Under an inspection drone, a flat support is needed for a battery tray weighing 2.7 kg when loaded, with a tether eye hanging below it that pulls down with 30 N. From the support's centre, x across and y rearward, four rail clamps below have M3 threads at x ±99 and ±121, y ±58; the tray above is 166 × 146 mm, with 3.4 mm holes at x ±75, y −24 and 58, and 4 × 24 mm strap slots, long in y, at x ±72, y −54 and 22; the eye has M3 threads at x 0, y −38 and −14, and its screws come down through 3.4 mm holes in the tray. It works outdoors, and 30 are made a year.

Everything that meets this part is flat, so it can be a plain plate: 2 mm phenolic laminate, drilled and routed in one go from sheet. The outline is 254 × 146 mm with 6 mm corners. That carries it 6 mm past the outer clamp screws and makes it as long as the tray.

The span between the inner clamp screws is 198 mm. The tether at mid-span gives 30 × 198 / 4 = 1,485 N mm and the loaded tray, its 26.5 N spread over its width of 166 mm, 26.5 × (198 / 4 − 166 / 8) = about 760 N mm. Averaged over the section through the eye's holes, that is 24 MPa, well inside what the laminate bears, even without the tray's help.

The strap slots repeat the tray's, so the straps pass under the shelf and hold packs, tray and shelf together. All screw holes are 3.4 mm, to clear M3.

The part in CadQuery (millimetres):

```python
"""Shelf."""

import cadquery as cq

PLATE = 2
M3_CLEAR = 3.4
SIDE_RAIL_X = 110
SHELF_W = 254
SHELF_L = 146
SADDLE_Y = (-58, 58)
SADDLE_PITCH = 22
TRAY_SCREWS = [(sx * 75, y) for sx in (1, -1) for y in (-24, 58)]
STRAP_Y = (-54, 22)
STRAP_W = 20
STRAP_SLOT = 4
BATTERY, BATTERY_X = (68, 156, 56), 37
EYE_Y = -26
EYE_SCREWS = 24
SIDES = (1, -1)
SADDLES = [(s * SIDE_RAIL_X, y) for s in SIDES for y in SADDLE_Y]
STRAP_X = BATTERY_X + BATTERY[0] / 2
EYE_HOLES = [(0, EYE_Y + s * EYE_SCREWS / 2) for s in SIDES]
SADDLE_SCREWS = [(x + s * SADDLE_PITCH / 2, y) for x, y in SADDLES for s in SIDES]

result = (
    cq.Workplane("XY")
    .box(SHELF_W, SHELF_L, PLATE, centered=(True, True, False))
    .edges("|Z")
    .fillet(6)
    .faces(">Z")
    .workplane(origin=(0, 0, PLATE))
    .pushPoints([(s * (STRAP_X + 1), y) for s in SIDES for y in STRAP_Y])
    .slot2D(STRAP_W + STRAP_SLOT, STRAP_SLOT, 90)
    .cutThruAll()
    .faces(">Z")
    .workplane(origin=(0, 0, PLATE))
    .pushPoints(TRAY_SCREWS + SADDLE_SCREWS + EYE_HOLES)
    .hole(M3_CLEAR)
)
```
